The free end of a dividers' M4 x 0.7 adjusting screw needs a stop that keeps the nut from running off and leaves nothing sharp to catch hands or cloth. The screw's end enters it by 3.5 mm and must stay fixed. The nut arrives with a flat boss, 6.4 mm in diameter, and a user may force it there until it presses with 230 N. During assembly the screw is also driven home by turning this piece. Beyond the boss there is 15 mm of length and 15 mm of diameter to use. Quantity: 6,000 a year, handled with damp fingers.

A ball has no corners to catch, and a 7.5 mm one is large enough to grip when the screw is driven home. It is form turned from free-cutting brass and polished.

The ball is cut flat 2.8 mm from its centre, which gives a face 5 mm across for the nut. After the 4.5 mm countersink, the ring that remains has 3.6 mm², so 230 N presses with about 63 MPa, which brass bears.

The hole is blind, so no screw end shows: tapped 4.55 mm deep and drilled 5.6 mm, with 0.95 mm of brass behind it on the axis. Its bottom must be finished with a flat-ended drill, as modelled: the point of a common 118° drill is 0.99 mm long and would come out through the ball. The screw stops in the tap's lead after 3.5 mm, which is five pitches. Threadlocker holds it there, because a nut forced against the face tries to unscrew the ball.

The model, in CadQuery:

```python
"""Ball stop."""

import cadquery as cq

THREAD_D = 4
TAP_DRILL = 3.3
MOUTH_D = 4.5
BALL_D, BALL_MOUTH = 7.5, 2.8
BALL_DRILLED, BALL_TAPPED = 5.6, 4.55

ball = (
    cq.Workplane("XY", origin=(0, 0, BALL_MOUTH))
    .sphere(BALL_D / 2)
    .intersect(
        cq.Workplane("XY").box(
            2 * BALL_D, 2 * BALL_D, 2 * BALL_D, centered=(True, True, False)
        )
    )
)
ball = (
    ball.faces("<Z")
    .workplane(origin=(0, 0, 0))
    .cskHole(THREAD_D, MOUTH_D, 90, depth=BALL_TAPPED)
    .faces("<Z")
    .workplane(origin=(0, 0, 0))
    .hole(TAP_DRILL, BALL_DRILLED)
)

result = ball
```
